A robot's load deck is screwed down along its frame. This part gives one deck screw its hold beside a frame tube.
- The frame is of 25 mm square steel tube, its walls 2 mm thick and its corners rounded to 3 mm. The part sits against a tube's side face, its top level with the tube's top.
- The screw is an M5, its axis 12.5 mm from that face. It reaches 6 mm below the tube's top.
- The welded frame may be 1 mm out; the deck's holes are not.
- Load: up to 1000 N downward at the screw, if the whole payload lands there.
- Room: 30 mm along the tube, 30 mm out from it and 20 mm down.
- Dry indoor use.
- 1,600 a year.

The part is a short cantilever with a thread in it. A 25 mm square of 5 mm S235 plate puts the screw in its middle and welds to the steel tube. At the tube, where the tab's rounded corners leave 21 mm, 1000 N × 12.5 mm bends a section of 21 × 5²/6 = 87.5 mm³: 143 MPa, against a yield of 235 MPa. Five millimetres also give the M5 a thread as long as its diameter, and the screw's tip comes out 1 mm below.

The tube's corner is rounded to 3 mm, so the tab touches its side face over the lower 2 mm only. Those alone would be a section of 21 × 2²/6 = 14 mm³, at 893 MPa. So the weld must fill the groove along the top down to its root, and is ground flush; a second run goes along the lower edge.

The blank is laser cut, with its corners rounded to 2 mm. The hole is drilled and tapped only once the tab is welded in, to the deck's own pattern, so the frame's millimetre of error doesn't reach the screw.

The part in build123d (millimetres):

```python
"""Deck tab. The origin lies on the screw's axis, 12.5 from the tube's side face and level with the tube's top."""

from build123d import *

TUBE = 25
TAB_T = 5
DOWN = (Align.CENTER, Align.CENTER, Align.MAX)
CUT = Mode.SUBTRACT


def outline(corners):
    """A polygon; a corner (x, y, r) is rounded."""
    with BuildSketch() as sketch:
        turn = sum(a[0] * b[1] - a[1] * b[0] for a, b in zip(corners, [*corners[1:], corners[0]]))
        Polygon(*[c[:2] for c in corners][::1 if turn > 0 else -1], align=None)
        for x, y, r in (c for c in corners if len(c) == 3 and c[2]):
            fillet(sketch.vertices().sort_by_distance((x, y, 0))[0], r)
    return sketch.sketch


def holes(plane, points, d, depth):
    with Locations(plane), Locations(*points):
        Cylinder(d / 2, depth, align=DOWN, mode=CUT)


def block(size, at=(0, 0, 0), r=0, mode=Mode.ADD):
    """A box that stands on a point, its upright edges rounded."""
    extrude(Pos(*at) * outline([(a * size[0] / 2, b * size[1] / 2, r) for a, b in ((-1, -1), (1, -1), (1, 1), (-1, 1))]), size[2], dir=(0, 0, 1), mode=mode)


with BuildPart() as tab:
    block((TUBE, TUBE, TAB_T), (0, 0, -TAB_T), 2)
    holes(Plane.XY, [(0, 0)], 5, TAB_T)

result = tab.part
```
